A small cover on a bracelet clasp needs a pin to turn on. The clasp base is 6.85 mm wide and has two lugs, each 2.1 mm wide, with a 2.6 mm gap between them. Both lugs are drilled 1.25 mm, in line. The cover's knuckle sits in the gap, is 2.3 mm wide and has a 1.3 mm bore.

The pin goes in from one side, through lug, knuckle and lug, and must then stay put while the cover turns. End links pass close by on both flanks, so nothing may stand out. The load is only the cover's own snap and a fingernail's pull of up to 15 N. Sweat and sea water get in. Quantity: 20,000 a year.

One tight end is enough, and it should be the end that goes in last. If both ends were knurled, the leading one would have to be forced through the first lug and would not pass the 1.3 mm knuckle.

So the pin is plain at 1.2 mm, which slides through both 1.25 mm holes and lets the knuckle turn. Only the trailing 1.8 mm is knurled, to 1.35 mm over the crests. That is 0.1 mm larger than the hole, and short enough to stay inside its 2.1 mm lug, away from the knuckle.

At 6.5 mm long, the pin stays about 0.17 mm below each flank when centred. Both ends are pointed over 0.3 mm, the plain one to lead in. It is headed from 316L wire like any small pin, with the knurl rolled on.

CAD program (OpenSCAD, mm):

```openscad
// Hinge pin. Only the end that goes in last is knurled.

$fn = 96;

// of the pin
BOTH_ENDS = [-1, 1];
UPPER_END = [1];
POINT_L = 0.3;
POINT_DROP = 0.15;
KNURL_L = 1.8;
KNURL_GRIP = 0.1;  // a straight knurl, its crests so much larger than the hole
HINGE_HOLE = 1.25;
HINGE_PIN_D = 1.2;
HINGE_PIN_L = 6.5;

function reversed(points) = [for (i = [len(points) - 1 : -1 : 0]) points[i]];

// (r, z) round a pointed pin, whose knurled ends are larger than their hole by grip.
function pin_outline(d, length, hole, knurl_l, knurled, grip) =
    let (z = length / 2)
    [
        for (end = BOTH_ENDS)
            let (
                has_knurl = len([for (k = knurled) if (k == end) k]) > 0,
                r = has_knurl ? (hole + grip) / 2 : d / 2,
                shoulder = has_knurl ? [[d / 2, end * (z - knurl_l)], [r, end * (z - knurl_l)]] : [],
                half = concat(shoulder, [
                    [r, end * (z - POINT_L)],
                    [hole / 2 - POINT_DROP, end * z],
                    [0, end * z]
                ])
            )
            each (end < 0 ? reversed(half) : half)
    ];

module pin(d, length, hole, knurl_l, knurled) {
    rotate_extrude()
        polygon(pin_outline(d, length, hole, knurl_l, knurled, KNURL_GRIP));  // plain at the crests
}

pin(
    d = HINGE_PIN_D,
    length = HINGE_PIN_L,
    hole = HINGE_HOLE,
    knurl_l = KNURL_L,
    knurled = UPPER_END
);
```
